- Closes one side of a robot's wrist and holds the bearing of its bending axis.
- Datum: the housing's side face, outward positive.
- Housing: face 160 mm across, bore 136.2, six M5 on 148. An O-ring of 1.5 mm cord lies at the bore's mouth.
- Bearing: tapered roller 32005. Its loose outer ring, 47 across and 11.5 wide, has its back at +12.5, where the shaft ends too.
- A crown wheel turns inside: 132 across up to -8, 106 up to -5, 37 up to -3.
- Load: about 5 kN across the axis from the gear, plus the rollers' thrust outward.
- The wrist is filled with oil, and is filled and drained through an M10 x 1 taper plug in this part.
- The outer ring is pressed in before assembly.
- Two a wrist, 40 a year.

This is a lid that also carries 5 kN, so bearing seat and spigot should share one axis. Turning gives that. I use 6061-T6 bar, with the screw and plug holes drilled in a jig.

The inside follows the crown wheel. The spigot, 136.2 across, reaches 6 mm in and stops 2 mm short of the wheel's rim. Within 112 mm the face steps back to 2.5 mm, to clear the wheel's higher middle.

The spigot centres the bearing, so it is turned to 136.2 h6. At a plain 136 it would have 0.2 mm of play in the 136.2 bore, and the bearing could sit 0.1 mm off the wrist's axis and spoil the gears' tooth contact. I ask the housing's designer to hold the bore to H7; that leaves 0.065 mm of play at most, which lets the bearing sit 0.033 mm off.

The bearing seat is 0.03 mm tight and ends in a shoulder at +12.5. Behind it a 41 mm recess keeps the shaft's end free, and 5.5 mm of metal closes the cover.

Outside, a 5 mm flange takes the six screws. The middle rises to a flat boss 74 across. The cover stands on that boss under the press, so the force passes straight through the seat. A flat ring at 12 mm high gives the oil plug its place.

CAD program (CadQuery, mm):

```python
"""Wrist cover."""

import cadquery as cq

CLEARANCE = {5: 5.5}  # ISO 273, medium
HOUSING = 0.03

BEARINGS = {"32005": (25, 47, 15)}  # bore, outside, width
WRIST_R = 80
WRIST_HALF = 76
CHAMBER_D = 136.2  # the spigot is turned to h6; H7 is asked for the housing's bore
SHIM = (25.1, 35, 0.5)  # picked at assembly, to set the tapered rollers
CROWN_Y = 58
CROWN_LENGTH = 15
COVER_BEARING_Y = CROWN_Y + CROWN_LENGTH + SHIM[2]
OIL_PLUG = (10, 1, 8)
COVER_OIL_PLUG = (-49.5, 0, 12)

_, outside, width = BEARINGS["32005"]
inner = COVER_BEARING_Y - WRIST_HALF
edge = 0.5  # lead-in chamfer of the square outer corners
lead = 0.6  # lead-in of the bearing seat
spigot = CHAMBER_D / 2

# Turned body
profile = [
    (0, inner),
    (56, inner),
    (56, -6 + edge),
    (56 + edge, -6),
    (spigot - edge, -6),
    (spigot, -6 + edge),
    (spigot, 0),
    (WRIST_R - edge, 0),
    (WRIST_R, edge),
    (WRIST_R, 5 - edge),
    (WRIST_R - edge, 5),
    (67, 5),
    (62, 12),
    (43, 12),
    (37, 20),
    (0, 20),
]
part = cq.Workplane("XZ").polyline(profile).close().revolve(360, (0, 0, 0), (0, 1, 0))

# Bearing seat with its lead-in, and the relief behind it
bearing_face = cq.Workplane("XY", origin=(0, 0, inner))
part = (
    part.copyWorkplane(bearing_face)
    .circle((outside - HOUSING) / 2)
    .cutBlind(width)
    .edges(cq.selectors.RadiusNthSelector(0))
    .edges("<Z")
    .chamfer(lead)
    .copyWorkplane(bearing_face)
    .circle((outside - 6) / 2)
    .cutBlind(width + 2)
)

# Oil plug
part = part.copyWorkplane(cq.Workplane("XY", origin=COVER_OIL_PLUG)).hole(OIL_PLUG[0])

# Clearance holes through the flange
part = (
    part.copyWorkplane(cq.Workplane("XY", origin=(0, 0, 5)))
    .polarArray(148 / 2, 30, 360, 6)
    .hole(CLEARANCE[5])
)

result = part
```
